A robot's cable conduits loop over its elbow and need a firm hold below the forearm's flange. Coordinates lie in the flange's front face: y across from the forearm's axis, z up from a level 115 mm below that axis.

The flange is 16 mm thick and offers two M6 threads at (−46, 11) and (−10, 11). Round bosses, 30 mm across at its face, stand 15 mm proud of it at (−72, 17) and (16, 17). The forearm's body fills a radius of 92 mm round (0, 115).

A steel strap, 78 × 20 mm, holds two upright conduits of 28 and 16 mm. Its centre belongs at (−62, −28), and its two M5 screws sit 33 mm to each side and need 10 mm of thread. The large conduit lies 8 mm to the left of that centre, the small one 14 mm to the right. The large conduit comes down in front of the left boss and must not rub on it. The loops tug with up to 100 N. Dusty, visible. 400 a year.

The strap sits below and to the left of the threads, so the hanger is an L-shaped plate: an upright part between the two bosses, and a foot 105 mm long under the left one. The upright part runs from y = −55 to −1, which clears both bosses by 2 mm, and stops at z = 21, under the forearm's body.

Thickness is set by the conduit, not by strength. The boss is 15 mm high, and a 19.05 mm plate carries the conduit past it with 4 mm to spare. The same thickness takes blind M5 threads 10 mm deep, so no nuts are needed behind.

The small conduit stands at y = −48, in front of the left M6 screw. On a plain hole the screw's head would rise 6 mm from the plate, and the conduit would rub on it. So both M6 holes have a counterbore from the front, 11 mm wide and 6.5 mm deep, which sinks the heads 0.5 mm below the face. The screws are M6 × 25, which leaves 12 mm of thread in the flange.

A tug of 100 N along the plate acts about 52 mm from the middle of the two M6 screws. That is 5.2 N m, or 144 N on each, 36 mm apart; with its share of the tug itself, one screw bears about 180 N. A tug straight forward is worse. It tips the plate about its top edge, 49 mm above the strap's centre but only 10 mm above the screws, which takes 490 N from the two. As the strap sits 34 mm to the left of their middle, the left one bears about 340 N. An M6 screw of class 8.8 is tightened to some 9000 N, so both hold easily.

A bent sheet bracket would need several bends to reach the same plane. Aluminium 6061-T6 plate is cut by laser in one pass, counterbored, tapped and painted, and weighs a third of steel.

The part in build123d (millimetres):

```python
"""Harness hanger, drawn flat: its x and y are the brief's y and z, and its back lies on the flange's front face at z = 0."""

import math
from collections import namedtuple
from build123d import *

X = Vector(1, 0, 0)
Z = Vector(0, 0, 1)
PITCH = {3: 0.5, 4: 0.7, 5: 0.8, 6: 1, 8: 1.25, 10: 1.5, 12: 1.75, 16: 2, 20: 2.5}  # ISO 261, coarse
CLEARANCE = {3: 3.4, 4: 4.5, 5: 5.5, 6: 6.6, 8: 9, 10: 11, 12: 13.5, 16: 17.5}  # ISO 273, medium
COUNTERBORE = {4: 8, 5: 10, 6: 11, 8: 15, 10: 18, 12: 20, 16: 36}
SUNK_HEAD = 2.24  # ISO 10642, times the thread
CAP, BUTTON, SUNK = "ISO4762", "ISO7380", "ISO10642"
DRILL_POINT = 140
LEAD_IN = 0.5
RING_LEAD, RING_LEAD_ANGLE = 1.5, 20  # ISO 3601-2: the cone by which an O-ring enters its bore
RING_FLARE = RING_LEAD * math.tan(math.radians(RING_LEAD_ANGLE))
Holes = namedtuple("Holes", "at out d depth kind through", defaults=("drill", False))  # drill, tap, ream, flat or sink
Seat = namedtuple("Seat", "at out d depth cored fit sealed", defaults=(0, False, False))  # a bore, opened from the cored diameter; sealed: an O-ring enters it
Pad = namedtuple("Pad", "at out d high inner", defaults=(0,))  # a round face, cleared to that height
Flat = namedtuple("Flat", "at out along length width high")  # an open face
Pocket = namedtuple("Pocket", "at out along circles depth")  # its outline runs round the circles
BackSeat = namedtuple("BackSeat", "at out d width lead flare")  # a seat behind a narrower bore; at: its open end, which has a lead-in; out: toward its shoulder
Lead = namedtuple("Lead", "at out d sealed", defaults=(False,))  # the lead-in of a bore that is cut from its other end
Groove = namedtuple("Groove", "at out d")  # in a face, for an O-ring of that mean diameter


def tap_drill(d):
    return round(d - PITCH[d] + 0.01, 1)


def point(frame, *p):
    return (frame * Pos(*p)).position


def way(frame, *v):
    return point(frame, *v) - frame.position


def stand(at, z, x=None):
    """The place of a piece whose own z points along z."""
    return Plane(at, x_dir=x, z_dir=z).location


class Bolts(namedtuple("Bolts", "at out d length grip head", defaults=(CAP,))):
    """A set of screws. at: where they enter the tapped face; grip: from there to under the heads."""

    def clear(self, sunk=0.0):
        """Clearance holes, counterbored from that far above the heads' seat."""
        seats = [Vector(p) + self.out * self.grip for p in self.at]
        holes = [Holes(seats, self.out, CLEARANCE[self.d], self.grip, "drill", True)]
        if self.head == SUNK:
            return holes + [Holes(seats, self.out, SUNK_HEAD * self.d, SUNK_HEAD * self.d / 2, "sink")]
        return [Holes([p + self.out * sunk for p in seats], self.out, COUNTERBORE[self.d], sunk, "flat")] * bool(sunk) + holes

    def tapped(self, through=0.0):
        return [Holes(self.at, self.out, self.d, through or math.ceil(self.length - self.grip + 1.5 * PITCH[self.d]), "tap", bool(through))]

    def moved(self, frame):
        return self._replace(at=[point(frame, p) for p in self.at], out=way(frame, self.out))

    def places(self):
        return [stand(Vector(p) + self.out * self.grip, self.out) for p in self.at]


def within(place, features):
    """Features given in a link, as a piece at that place sees them."""
    back = place.inverse()
    seen = [f._replace(at=[point(back, p) for p in f.at] if isinstance(f.at, list) else point(back, f.at), out=way(back, f.out)) for f in features]
    return [f._replace(along=way(back, f.along)) if "along" in f._fields else f for f in seen]


def filleted(corners):
    """The circles that round a polygon's corners (x, y, radius), anticlockwise; a hollow corner's radius comes out negative."""
    circles = []
    for before, here, after in zip(corners[-1:] + corners, corners, corners[1:] + corners[:1]):
        a, b = (Vector(here[:2]) - Vector(before[:2])).normalized(), (Vector(after[:2]) - Vector(here[:2])).normalized()
        centre = Vector(here[:2]) + (b - a) * here[2] / abs(a.cross(b).Z)
        circles.append((centre.X, centre.Y, math.copysign(here[2], a.cross(b).Z)))
    return circles


def tangents(circles):
    """The straight stretches of an outline that runs anticlockwise round circles."""
    lines = []
    for (x0, y0, r0), (x1, y1, r1) in zip(circles, circles[1:] + circles[:1]):
        angle = math.atan2(y1 - y0, x1 - x0) - math.acos((r0 - r1) / math.hypot(x1 - x0, y1 - y0))
        normal = Vector(math.cos(angle), math.sin(angle))
        lines.append((Vector(x0, y0) + normal * r0, Vector(x1, y1) + normal * r1))
    return lines


UPRIGHT = Location()
CORD_DEPTH = 1.2
CORD_WIDTH = 2
HANGER_T = 19.05
CLAMP_T = 1.52
CLAMP_BOLTS = Bolts([(0, y, 0) for y in (-33, 33)], Z, 5, 10, CLAMP_T, BUTTON)
BARREL_FLANGE = 161
HANGER_SUNK = 6.5  # the small conduit passes over the left screw's head
HANGER_BOLTS = Bolts([(BARREL_FLANGE, y, 11) for y in (-46, -10)], X, 6, 25, HANGER_T - HANGER_SUNK)
HANGER = filleted([(-106, -41, 6), (-1, -41, 6), (-1, 21, 5), (-55, 21, 5), (-55, -8, 8), (-106, -14, 6)])  # in y and z
HANGER_CLAMP = stand((BARREL_FLANGE + HANGER_T, -62, -28), X, -Z)


def outline(circles, plane=Plane.XY):
    """A sketch that runs round circles (x, y, radius)."""
    with BuildSketch(plane) as sketch:
        if len(circles) == 1:
            with Locations(circles[0][:2]):
                Circle(circles[0][2])
        else:
            lines = tangents(circles)
            with BuildLine():
                for (a, b), (c, _) in zip(lines, lines[1:] + lines[:1]):
                    Line(a, b)
                    TangentArc(b, c, tangent=b - a)
            make_face()
    return sketch.sketch


def polygon(corners, plane=Plane.XY):
    with BuildSketch(plane) as sketch:
        with BuildLine():
            Polyline(*[c[:2] for c in corners], close=True)
        make_face()
        for x, y, radius in (c for c in corners if len(c) > 2 and c[2]):
            fillet(sketch.vertices().sort_by_distance((x, y, 0))[0], radius)
    return sketch.sketch


def spun(corners, place=UPRIGHT, angle=360):
    """A solid of revolution through corners (radius, z, fillet)."""
    return place * Solid.revolve(polygon(corners, Plane.XZ).face(), angle, Axis.Z)


def drilled(holes):
    """The drill that goes first, and the depth of its full diameter."""
    if holes.kind == "tap":
        return tap_drill(holes.d), holes.depth + 2 * PITCH[holes.d]
    return (holes.d - 0.2, holes.depth + 1) if holes.kind == "ream" else (holes.d, holes.depth)


def hole_section(holes):
    """Half a hole, as (radius, z) under its mouth."""
    r, (drill, deep) = holes.d / 2, drilled(holes)
    if holes.kind == "sink":
        return [(0, 0), (r, 0), (0, -r)]
    mouth = [(0, 0), (r, 0), (r, -holes.depth)]
    if holes.through or holes.kind == "flat":
        return mouth + [(0, -holes.depth)]
    pilot = [(drill / 2, -holes.depth), (drill / 2, -deep)] if drill < holes.d else []
    return mouth + pilot + [(0, -deep - drill / 2 / math.tan(math.radians(DRILL_POINT / 2)))]


def cutters(feature):
    """What a feature takes away."""
    if isinstance(feature, Holes):
        hole = spun(hole_section(feature))
        return [stand(p, feature.out) * hole for p in feature.at]
    plane = Plane(feature.at, x_dir=feature.along if "along" in feature._fields else None, z_dir=feature.out)
    if isinstance(feature, (Seat, Lead)):
        r, (flare, lead) = feature.d / 2, (RING_FLARE, RING_LEAD) if feature.sealed else (LEAD_IN * 0.6,) * 2
        mouth = [(r + flare, 0), (r, -lead)] if "fit" not in feature._fields or feature.fit else [(r, 0)]
        floor = [(r, -feature.depth), (0, -feature.depth)] if isinstance(feature, Seat) else [(0, -lead)]
        return [spun([(0, 0), *mouth, *floor], plane.location)]
    if isinstance(feature, BackSeat):
        r = feature.d / 2
        return [spun([(0, 0), (r + feature.flare, 0), (r, feature.lead), (r, feature.width), (0, feature.width)], plane.location)]
    if isinstance(feature, Groove):
        return [plane * ring(feature.d - CORD_WIDTH, feature.d + CORD_WIDTH, -CORD_DEPTH, 0)]
    if isinstance(feature, Pocket):
        return [Solid.extrude(outline(feature.circles, plane).face(), -feature.out * feature.depth)]
    if isinstance(feature, Flat):
        return [plane * Pos(-feature.length / 2, -feature.width / 2) * Solid.make_box(feature.length, feature.width, feature.high)]
    return [Solid.make_cylinder(feature.d / 2, feature.high if isinstance(feature, Pad) else feature.width, plane)]


def machine(*lists):
    """Cuts faces, seats and holes from the piece that is being built."""
    for features in lists:
        add([solid for feature in features for solid in cutters(feature)], mode=Mode.SUBTRACT)


Blank = namedtuple("Blank", "circles holes thickness")
HANGER_PLATE = Blank(HANGER, [], HANGER_T)
HANGER_PLACE = Plane.YZ.offset(BARREL_FLANGE).location
HANGER_CUTS = within(HANGER_PLACE, HANGER_BOLTS.clear(HANGER_SUNK) + CLAMP_BOLTS.moved(HANGER_CLAMP).tapped())


def plate(blank, *cuts):
    with BuildPart() as part:
        with BuildSketch():
            add(outline(blank.circles))
            for x, y, d in blank.holes:
                with Locations((x, y)):
                    Circle(d / 2, mode=Mode.SUBTRACT)
        extrude(amount=blank.thickness)
        machine(*cuts)
    return part.part


def ring(bore, outside, start, end):
    return spun([(bore / 2, start), (outside / 2, start), (outside / 2, end), (bore / 2, end)])


result = plate(HANGER_PLATE, HANGER_CUTS)
```
